- The frame of a spin coater's lid: it holds a window and keeps fingers and spray in check at the bowl's rim.
- Datum: the spindle axis and the top of the bowl ring below, which is centred on it, 298 outside, with a 260 bore and 0.5 bevels.
- The lid's underside is set anywhere from 0 to 23 mm above the datum. Air must get in round it whenever it is raised.
- A 200 mm wafer spins 23 mm below the datum. ISO 13857 applies at every setting: a slot of up to 8 mm must be at least 20 mm from the wafer.
- The lid swings open about an axis 165 mm to one side and 31.5 mm up.
- Window: 259 across, 3 thick, flush on top.
- Three hanger blocks, 19 × 26 mm, stand on top at radius 139.5, at 0° and ±90° from the hinge side. Each takes two M3 screws from below, 18 apart along the rim.
- Resist and acetone; 120 a year.

Raised by 23 mm, a flat frame would leave a slot as high as that. I add a skirt 252 across and 18 long, which hangs into the bowl ring with 4 mm of air all round. At the top setting its edge is 5.2 mm above the ring, so the slot between the bevelled edges is (4 + 5.2 + 1) / √2 = 7.2 mm, and it lies 37 mm from the wafer.

The 4 mm also lets the lid swing. From the lowest setting, the skirt's far edge moves out about 2.5 mm before it clears the bore.

The frame itself is 298 across and 12 thick. A recess 260 across and 3 deep takes the window, on a shelf 6 mm wide, with four M3 threads outside it for clips. Screw heads for the blocks are sunk 5.5 mm into the underside, so the lid can close flat on the bowl ring.

It is turned from a slice of heavy aluminium tube, which wastes less than plate, and anodised against resist.

The part in FreeCAD (millimetres):

```python
"""Lid ring. Its skirt turns spray back and bars the air gap to fingers: with the lid at its highest the slot is 7 wide and 37 from the wafer, where ISO 13857 asks 20.
The origin is on the spindle axis at the frame's underside, 0 to 23 above the bowl ring's top as the lid is set; x points to the hinge."""

import math
import FreeCAD as App
import Part
from FreeCAD import Vector

UP, DOWN = Vector(0, 0, 1), Vector(0, 0, -1)
CLEAR = {3: 3.4, 4: 4.5, 5: 5.5, 6: 6.6}  # ISO 273, medium
CAP_HEAD = {3: (5.5, 2.5), 4: (7, 3), 5: (8.5, 4), 6: (10, 5)}  # ISO 4762: across, key
EDGE, FINE_EDGE = 0.5, 0.3
LID_R = 149
LID_BORE_R = 124
LID_T = 12
LID_SKIRT_R, LID_SKIRT_L = 126, 18  # it swings out 2.5 as the lid opens
PANE_R, PANE_T, PANE_PLAY, PANE_SCREW_R = 129.5, 3, 0.5, 133
ADJUSTER_R = 139.5
ADJUSTER_ANGLES = (-90, 0, 90)
BLOCK_SCREW_PITCH = 18
BLOCK_SCREW_SUNK = 5.5


def holes(places, diameter, depth, direction):
    """Holes that run from each place along the direction."""
    return [Part.makeCylinder(diameter / 2, depth, place, direction) for place in places]


def circle_of(radius, count, z=0, start=0):
    angles = [math.radians(start + 360 * k / count) for k in range(count)]
    return [Vector(radius * math.cos(a), radius * math.sin(a), z) for a in angles]


BLOCK_SCREWS = circle_of(BLOCK_SCREW_PITCH / 2, 2, start=90)

# Half section as (radius, z), with the chamfers drawn in
seat_r = PANE_R + PANE_PLAY
seat_z = LID_T - PANE_T
section = [
    (LID_BORE_R + EDGE, -LID_SKIRT_L),
    (LID_SKIRT_R - EDGE, -LID_SKIRT_L),
    (LID_SKIRT_R, -LID_SKIRT_L + EDGE),
    (LID_SKIRT_R, 0),
    (LID_R - EDGE, 0),
    (LID_R, EDGE),
    (LID_R, LID_T - EDGE),
    (LID_R - EDGE, LID_T),
    (seat_r + FINE_EDGE, LID_T),
    (seat_r, LID_T - FINE_EDGE),
    (seat_r, seat_z),
    (LID_BORE_R + FINE_EDGE, seat_z),
    (LID_BORE_R, seat_z - FINE_EDGE),
    (LID_BORE_R, -LID_SKIRT_L + EDGE),
]
points = [Vector(r, 0, z) for r, z in section]
profile = Part.Face(Part.makePolygon(points + points[:1]))
ring = profile.revolve(Vector(0, 0, 0), Vector(0, 0, 1), 360)

screws = [
    App.Rotation(Vector(0, 0, 1), angle).multVec(Vector(ADJUSTER_R, 0, 0) + screw)
    for angle in ADJUSTER_ANGLES
    for screw in BLOCK_SCREWS
]
cutters = holes(circle_of(PANE_SCREW_R, 4, LID_T, 45), 3, LID_T - PANE_T, DOWN)
cutters += holes(screws, CLEAR[3], LID_T, UP)
cutters += holes(screws, CAP_HEAD[3][0] + 1, BLOCK_SCREW_SUNK, UP)
for cutter in cutters:
    ring = ring.cut(cutter)

result = ring
Part.show(result)
```
